- Job: carry the front wheel of a small laboratory robot ahead of its drive housing, and support the deck above.
- Datum: the housing's front face, the centre line and the floor.
- Housing: two M3 threads at 6.5 mm either side, 36 mm up; two conical seats, 6.5 mm at the mouth and 1.75 deep, at 6.5 mm either side, 23 mm up.
- Wheel axle: M4 stud, 8 mm long, pointing back, 24 mm up. Its hexagon collar, 10 across flats, seats 82 mm ahead of the datum. The wheel's middle is at 95 mm.
- Deck stay: vertical M5 screw at 64 mm, with a 10 mm sleeve landing 26 mm up and a washer and nut below.
- Load: 22 N upward at the wheel when the robot is set down on it.
- Indoors, dry; 2 a year.

Two a year means printing, and PETG is tough enough for knocks. I print the spine lying down, so bending runs along the layers.

The beam is 12 wide and 11 high. At its root, 77 mm from the wheel, 22 N gives 22 × 77 / 232 = 7 MPa. The stay's eye is 16 in diameter but only 7 high, as the sleeve must land at 26 mm; a 15 mm recess clears the sleeve. There the stress is 22 × 31 / 86 = 8 MPa.

The foot is 24 × 26 mm and 18 long. Counterbores leave 11 mm under the M3 × 16 heads, so 5 mm of screw reaches the housing's threads. Friction takes the shear: even 100 N in each screw holds 2 × 100 × 0.2 = 40 N, against 22 N. Two cones only guide the foot into place: they have 0.25 mm of play all round and the screws 0.2 mm, so the foot can sit up to 0.2 mm off.

The nose thickens to 12 × 12 round a 5.6 mm hole for an M4 heat-set insert, because a printed thread would wear when the axle is changed. A small eye with a 3.5 mm hole hangs below the nose.

CAD program (CadQuery, mm):

```python
"""Spine. Runs forward from the housing to the front wheel; the stay grips its eye. Origin on the floor under the drive wheels' axle, 17 mm behind the housing's front face; x runs to the rear, z up."""

import cadquery as cq

M3_CLEAR = 3.4
M5_CLEAR = 5.5
M3_COUNTERBORE = 6.2
LEAD_IN = 0.4
PEG_D, PEG_H = 6, 1.5  # printed centring cones
HOUSING_FRONT = -17
SPINE_NOSE, SPINE_W, SPINE_Z = -99, 12, (19, 30)
FOOT_X, FOOT_W, FOOT_Z = -35, 24, (16, 42)
FOOT_SCREW_Y, FOOT_SCREW_Z, FOOT_PEG_Z, FOOT_GRIP = 6.5, 36, 23, 11
STAY_X = -81
EYE_D = 16
EYE_TOP = 26
TIE_EYE_X, TIE_EYE_Z, TIE_EYE_D, TIE_EYE_T = -91.5, 17, 7, 2.5
AXLE_INSERT_D, NOSE_BOSS_L = 5.6, 9  # hole for an M4 heat-set insert, 6.3 over its knurl
OMNI_D = 48
OMNI_Z = OMNI_D / 2
STUD_L = 8


def both(half):
    return -half, half


def block(x, width, z):
    """A box between two values on x and z, centred on y."""
    return cq.Workplane("XY", origin=(x[0], 0, z[0])).box(
        x[1] - x[0], width, z[1] - z[0], centered=(False, True, False)
    )


spine = block((SPINE_NOSE, FOOT_X), SPINE_W, SPINE_Z).edges("|X").chamfer(1)

# stay eye, with room for the stay above it
eye = cq.Workplane("XY", origin=(STAY_X, 0, SPINE_Z[0])).circle(EYE_D / 2).extrude(EYE_TOP - SPINE_Z[0])
eye_room = cq.Workplane("XY", origin=(STAY_X, 0, EYE_TOP)).circle((EYE_D - 1) / 2).extrude(10)
spine = (
    spine.union(eye)
    .cut(eye_room)
    .copyWorkplane(cq.Workplane("XY", origin=(STAY_X, 0, EYE_TOP)))
    .pushPoints([(0, 0)])
    .cskHole(M5_CLEAR, M5_CLEAR + 2 * LEAD_IN, 90, depth=10)
)

# foot
spine = spine.union(block((FOOT_X, HOUSING_FRONT), FOOT_W, FOOT_Z).edges("|X").fillet(2))

# tie eye and nose boss
tie_plane = cq.Workplane("XZ", origin=(TIE_EYE_X, 0, TIE_EYE_Z))
spine = (
    spine.union(tie_plane.circle(TIE_EYE_D / 2).extrude(TIE_EYE_T / 2, both=True))
    .union(
        block(
            (SPINE_NOSE, SPINE_NOSE + NOSE_BOSS_L),
            SPINE_W,
            (OMNI_Z - SPINE_W / 2, OMNI_Z + SPINE_W / 2),
        )
    )
    .cut(cq.Workplane(tie_plane.plane).circle(3.5 / 2).extrude(SPINE_W / 2, both=True))
    .copyWorkplane(cq.Workplane("ZY", origin=(SPINE_NOSE, 0, OMNI_Z)))
    .pushPoints([(0, 0)])
    .cskHole(AXLE_INSERT_D, AXLE_INSERT_D + 2 * LEAD_IN, 90, depth=STUD_L + 1.5)
)

# foot screws, with their heads at the front, and centring cones
spine = (
    spine.copyWorkplane(cq.Workplane("ZY", origin=(FOOT_X, 0, 0)))
    .pushPoints([(FOOT_SCREW_Z, y) for y in both(FOOT_SCREW_Y)])
    .cboreHole(
        M3_CLEAR,
        M3_COUNTERBORE,
        HOUSING_FRONT - FOOT_GRIP - FOOT_X,
        depth=HOUSING_FRONT - FOOT_X,
    )
)
pegs = (
    cq.Workplane("YZ", origin=(HOUSING_FRONT, 0, 0))
    .pushPoints([(y, FOOT_PEG_Z) for y in both(FOOT_SCREW_Y)])
    .circle(PEG_D / 2)
    .extrude(PEG_H, taper=45)
)

result = spine.union(pegs)
```
